This member closes the top front of a furnace's welded case, between two side panels whose edges stand 209 mm either side of the centre. From the centre of the case's top front edge, it takes 4.2 mm tapping screws for the top cover at 189 mm left and right, 28 mm back, and for the front plate at 0 and 187 mm left and right, 59.5 mm down; an M4 hinge screw passes through 201 mm left, 16.5 mm down. A latch post welded behind it 172 mm to the right pulls it forward with 153 N, the ceramic fibre throat begins 76 mm down, and 3,600 are needed a year.

Screws are wanted in two faces at right angles, one on top and one in front, so the rail is a single folded angle. I use 1.5 mm steel DC01, laser-cut with all its holes, folded once, welded in and coated with the case.

It is 418 mm long and fills the space between the side panels. The top flange is 36 mm deep, which leaves 8 mm beyond the cover screws. The front leg is 68 mm high: 8.5 mm beyond the front plate's screws and 8 mm short of the throat.

The post's pull bends the top flange edgewise: 153 × 37 × 381 / 418 = 5,200 N·mm on a section modulus of 1.5 × 36² / 6 = 324 mm³, or 16 MPa. The tapping screws get 3.2 mm pilots. The hinge screw gets a 5 mm clearance hole, because it only passes through.

The model, in FreeCAD:

```python
"""Front rail."""

import math

import FreeCAD as App
import Part
from FreeCAD import Vector

WIDTH = 490
DEPTH = 510
TOP = 570
DECK = 165
SHEET = 1.5
PLATE = 4
FLANGE = 36
RAIL_H = 68
SHELL_H = TOP - DECK
PILOT = 3.2
CLEAR = 5
COVER_SCREWS = [(i * x, j * y) for x, y in ((189, 227), (218, 197)) for i in (-1, 1) for j in (-1, 1)]
HEAD_SCREWS = [(x, 143) for x in (0, -187, 187)]
BRACKET_W = 54
BRACKET_X, BRACKET_Z = (BRACKET_W - WIDTH) / 2, TOP - SHEET + PLATE
BRACKET_SCREWS = [(BRACKET_X + x, BRACKET_Z - down) for x, down in ((-17, 19), (0, 32), (17, 19))]  # clear of the bend


def front(x, y, z):
    """A place whose z points at the user."""
    return App.Placement(Vector(x, y, z), App.Rotation(Vector(1, 0, 0), 90))


def rod(d, start, end):
    """A round feature along z."""
    return Part.makeCylinder(d / 2, end - start, Vector(0, 0, start))


def holes(shape, places, d, reach=4 * SHEET):
    """Holes through the wall at each place."""
    return shape.cut([rod(d, -reach, reach).transformed(place.toMatrix()) for place in places])


def angle(flange, leg, length, t=SHEET):
    """A folded angle along x, with its flange toward +y and its leg down; origin in the middle of its outer edge.

    The inside radius is one thickness.
    """
    def point(y, z):
        return Vector(-length / 2, y, z)

    def middle(r):
        """The middle of the bend's arc of radius r."""
        return point(2 * t - r * math.sqrt(0.5), -2 * t + r * math.sqrt(0.5))

    section = Part.Wire([
        Part.makeLine(point(0, -leg), point(0, -2 * t)),
        Part.Arc(point(0, -2 * t), middle(2 * t), point(2 * t, 0)).toShape(),
        Part.makeLine(point(2 * t, 0), point(flange, 0)),
        Part.makeLine(point(flange, 0), point(flange, -t)),
        Part.makeLine(point(flange, -t), point(2 * t, -t)),
        Part.Arc(point(2 * t, -t), middle(t), point(t, -2 * t)).toShape(),
        Part.makeLine(point(t, -2 * t), point(t, -leg)),
        Part.makeLine(point(t, -leg), point(0, -leg)),
    ])
    return Part.Face(section).extrude(Vector(length, 0, 0))


def make_sill():
    return angle(FLANGE, RAIL_H, WIDTH - 2 * FLANGE)


rail = make_sill()
cover_places = [App.Placement(Vector(x, y + DEPTH / 2, 0), App.Rotation()) for x, y in COVER_SCREWS]
head_places = [front(x, 0, z - SHELL_H / 2) for x, z in HEAD_SCREWS]
rail = holes(rail, cover_places + head_places, PILOT)
rail = holes(rail, [front(x, 0, z - TOP) for x, z in BRACKET_SCREWS], CLEAR)

result = rail
Part.show(result)
```
